Grease must stay in the ball race of a slewing bearing, and dirt out, at the upper gap between its fixed inner ring and its turning outer ring. From the ledge on the inner ring upward, that ring has a groove 202.4 mm across and 4 mm high, then a 204 mm step up to 6 mm; the ledge is flat out to 217.8 mm. The outer ring's bore of 225 mm turns round it at 0.08 rpm and is plain up to 10 mm, and a turning plate passes 12 mm above the ledge. 3,000 a year.

At 0.08 rpm a plain rubber lip is enough, with no spring or steel. The seal is moulded in NBR, which stands grease, and parts along its top face.

It has to hold itself without screws or glue. Its heel is 201.5 mm across inside, 0.9 mm smaller than the groove, so it is stretched over the 204 mm step and snaps in under it. The body lies on the ledge, which supports it from below.

From the body a lip leans outward and up to 226.6 mm, 0.8 mm a side more than the bore it runs in. Free, its edge stands between 7.5 and 8.5 mm above the ledge. The groove keeps the seal stretched by 0.45 mm a side, which carries the lip about 0.4 mm further out, so the bore presses it in by about 1.2 mm and bends it up. Free, its lower edge is 6.5 mm out from the middle of the lip's root and 2.5 mm above it. Pressed in, it is 5.3 mm out, and as the lip keeps its length, it stands sqrt(6.5² + 2.5² - 5.3²) = 4.5 mm above the root, 2 mm higher than before. It then touches about 9.5 mm above the ledge, only 0.5 mm below the end of the plain part of the bore, and the lip leaves about 1.5 mm to the plate that turns above.

CAD program (OpenSCAD, mm):

```openscad
// Inner seal, with its lip as moulded; the ledge it lies on is at z = 63.

$fn = 360;

EDGE = 0.5;
RACE_D = 222;
RING_GAP = 3;
INNER_TOP = 69;
OUTER_BORE = RACE_D + RING_GAP;
STEP_D = 204;
STEP_Z = 63;
SEAL_GROOVE_D = 202.4;
SEAL_GROOVE_W = 4;
SEAL_SQUEEZE = 0.45;
LIP_SQUEEZE = 0.8;

// Its heel is stretched over the step and snaps into the groove at the step's foot.
module inner_seal_section() {
    step = STEP_D / 2;
    heel = SEAL_GROOVE_D / 2 - SEAL_SQUEEZE;
    lip = OUTER_BORE / 2 + LIP_SQUEEZE;
    top = STEP_Z + SEAL_GROOVE_W;

    polygon([
        [heel, STEP_Z + EDGE],
        [heel + EDGE, STEP_Z],
        [step + 5, STEP_Z],
        [step + 5.5, INNER_TOP - 2],
        [lip, INNER_TOP + 1.5],
        [lip, INNER_TOP + 2.5],
        [lip - 1, INNER_TOP + 2.5],
        [step + 4, INNER_TOP],
        [step + EDGE, INNER_TOP],
        [step, top],
        [heel + EDGE, top],
        [heel, top - EDGE]
    ]);
}

rotate_extrude() inner_seal_section();
```
